A holding brake works across an air gap of 0.3 mm, but the lengths of bearing, shaft and housing add up differently in every motor. A spacer between the brake's body and its seat takes up the difference.
- The space to fill is 0.1 to 0.5 mm, 0.3 mm in the middle case, gauged before the brake goes in.
- Brake body: 100 mm outside, 52 mm inside, flat back.
- Seat: a flat-bottomed recess 100.08 mm across with a 56 mm hole in the middle.
- Three M5 screws pass through on an 80 mm circle, at 30°, 150° and 270°.
- At 90°, two lead sockets pass through an opening 26 mm wide that starts 38.5 mm from the axis and runs out past the edge.
- The joint passes 23 N m and must not settle.
- 5,000 motors a year.

Fitters should pick a thickness, not stack or grind, so this is one flat ring held in several gauges; the middle one is 0.3 mm. Hard 301 stainless strip is sold in close thicknesses over the whole range, doesn't settle under the screws and doesn't rust into the gap's setting. A compound die pierces and blanks it in one stroke, flat, and the same outline serves each gauge.

The ring is 99 mm outside, about half a millimetre clear of the recess all round, so it can't ride up on the recess's corner. Inside it is 54 mm, so it covers the seat right up to the 56 mm hole. The screw holes are 5.5 mm.

At the sockets the ring is cut open to its edge, with 3 mm corner radii. An 11.5 mm strip remains inside the cut, so the shim stays one piece and is easily handled.

The part in OpenSCAD (millimetres):

```openscad
// Brake shim.

$fn = 192;

CLEARANCE = [[3, 3.4], [4, 4.5], [5, 5.5], [6, 6.6], [10, 11]];
LEAD_IN = 0.5;
BRAKE_D = 100;
BRAKE_BORE = 52;
BRAKE_CIRCLE = 80;
BRAKE_SCREW = 5;
SHIM_T = 0.3;  // picked from 0.1 to 0.5 to set the gap
WINDOW_W = 26;
WINDOW_FROM = 38.5;
WINDOW_TO = 57.3;
WINDOW_CORNER = 3;

function polar(radius, angle) = [radius * cos(angle), radius * sin(angle)];

BRAKE_HOLES = [for (a = [30, 150, 270]) polar(BRAKE_CIRCLE / 2, a)];

module window_outline() {
    translate([0, (WINDOW_FROM + WINDOW_TO) / 2])
        offset(r = WINDOW_CORNER)
            offset(delta = -WINDOW_CORNER)
                square([WINDOW_W, WINDOW_TO - WINDOW_FROM], center = true);
}

// Under the brake's body, open at the window
module shim() {
    linear_extrude(height = SHIM_T)
        difference() {
            circle(r = BRAKE_D / 2 - LEAD_IN);
            circle(r = BRAKE_BORE / 2 + 1);
            window_outline();
            for (p = BRAKE_HOLES)
                translate(p)
                    circle(d = lookup(BRAKE_SCREW, CLEARANCE));
        }
}

shim();
```
